- This piece joins the turning head of an air gripper to its fixed holder. It must turn to any angle, seal there, and be locked by the holder's screws.
- Datum: the holder's lower face.
- Holder, upward from the datum: bore 7 mm to 4.9 mm, then 5.2 mm to 7.1 mm. Three M2.5 set screws with flat points press inward at 2.8 mm, about 300 N each, and must hold 0.2 N m. Slackened two turns, they must still keep the head on.
- Below: a nozzle with an M5 x 0.8 thread, 6.2 mm long, behind a 5.2 mm mouth 1.5 deep. It is tightened to 1 N m, and this piece must be held meanwhile.
- Up to 6 mm of height is free between holder and nozzle.
- Seals: a 3.5 x 1 O-ring at each end. Air -85 to +100 kPa, -20 to 110 °C.
- Yearly need: 2,000.

Two turns of an M2.5 screw are 0.9 mm, so the groove for the set screws must be deeper than that. With a 4.5 mm floor in a 6.95 mm journal it is 1.2 mm deep, and it is 2.7 mm wide for the 2.5 mm screws. They hold 3 x 300 x 0.15 x 2.25 mm = 0.30 N m. Round the 2 mm air bore 1.25 mm of wall remains.

Above the journal a 5.15 mm spigot carries the O-ring, centred at 5.8 mm. Being narrower than the journal, it keeps the rubber off the edges of the screw holes on the way in. The 3.6 mm floor squeezes the cord by a fifth at any angle.

Downward an M5 stud, 6.5 mm long, holds the second O-ring in its relief, squeezed the same way by the nozzle's mouth.

Between them 4.7 mm of the 8 mm hexagon bar is left for a spanner. The rest is turned from both ends in free-cutting brass, then nickel plated.

CAD program (build123d, mm):

```python
"""Swivel adapter: z = 0 is the hexagon's lower face, on the nozzle; the holder's lower face lies at z = 4.7."""

from math import cos, radians, tan
from build123d import *

air_bore = 2
m5 = 5
stud_length, relief_d, relief_length, stud_chamfer = 6.5, 3.6, 1.5, 0.6
mouth_d = 5.2
seal_groove = 1.3
lead_in, edge_break = 0.3, 0.2
small_hex, small_hex_d, hex_bevel = 8, 9, 30  # across flats, and over the turned corners
play = 0.05  # comes off each spigot
spigot_d = mouth_d - play
adapter_hex_height = 4.7
holder_hex_height = 4.6
land_height = 0.5
swivel_length = 7
swivel_seal_at = 5.8
journal_d = 7
journal_length = 4.75
lock_d, lock_width = 4.5, 2.7  # groove in which the set screws still catch when slackened two turns
lock_at = land_height + holder_hex_height / 2


def turned(outline):
    """A solid about Z from (diameter, z) corners, closed along the axis."""
    points = [(d / 2, z) for d, z in outline]
    ends = [(0, z) for r, z in (points[-1], points[0]) if r]
    with BuildPart() as solid:
        with BuildSketch(Plane.XZ):
            with BuildLine():
                Polyline(*points, *ends, close=True)
            make_face()
        revolve(axis=Axis.Z)
    return solid.part


def hex_corner(flats, bevel=hex_bevel, corner_d=None):
    """A hexagon's end: the diameter of its flat face, that over its corners, and the bevel's depth there."""
    face_d, corner_d = flats - edge_break, corner_d or flats / cos(radians(30)) + edge_break
    return face_d, corner_d, (corner_d - face_d) / 2 * tan(radians(bevel))


def hexagon(flats, z, height, corner_d=None, bevel=hex_bevel):
    """Hexagon bar from z upward, with its corners bevelled at both ends and, given a diameter, turned down to it."""
    face_d, corner_d, drop = hex_corner(flats, bevel, corner_d)
    with BuildPart() as bar:
        with BuildSketch(Plane.XY.offset(z)):
            RegularPolygon(flats / 2, 6, major_radius=False)
        extrude(amount=height)
        add(turned([(face_d, z), (corner_d, z + drop), (corner_d, z + height - drop), (face_d, z + height)]), mode=Mode.INTERSECT)
    return bar.part


def stud_outline(shoulder, way=1):
    """An M5 stud on a shoulder, from its relief to its tip."""
    steps = [(relief_d, 0), (relief_d, relief_length), (m5, relief_length), (m5, stud_length - stud_chamfer), (m5 - 2 * stud_chamfer, stud_length)]
    return [(d, shoulder + way * height) for d, height in steps]


def groove_ring(z, d=relief_d, width=seal_groove):
    """What a groove takes from a spigot: an O-ring's, unless its floor and width are given."""
    with BuildPart() as groove:
        with Locations((0, 0, z)):
            Cylinder(d, width)
            Cylinder(d / 2, width, mode=Mode.SUBTRACT)
    return groove.part


def swivel_outline():
    """The adapter's spigot and journal, from the end down."""
    top, step, d = adapter_hex_height + swivel_length, adapter_hex_height + journal_length, journal_d - play
    return [(spigot_d - 2 * lead_in, top), (spigot_d, top - lead_in), (spigot_d, step), (d - 2 * edge_break, step),
            (d, step - edge_break), (d, adapter_hex_height)]


with BuildPart() as adapter:
    add(hexagon(small_hex, 0, adapter_hex_height, small_hex_d))
    add(turned(stud_outline(0, -1)))
    add(turned(swivel_outline()))
    add(groove_ring(adapter_hex_height + lock_at, lock_d, lock_width), mode=Mode.SUBTRACT)
    add(groove_ring(adapter_hex_height + swivel_seal_at), mode=Mode.SUBTRACT)
    Hole(air_bore / 2)

result = adapter.part
```
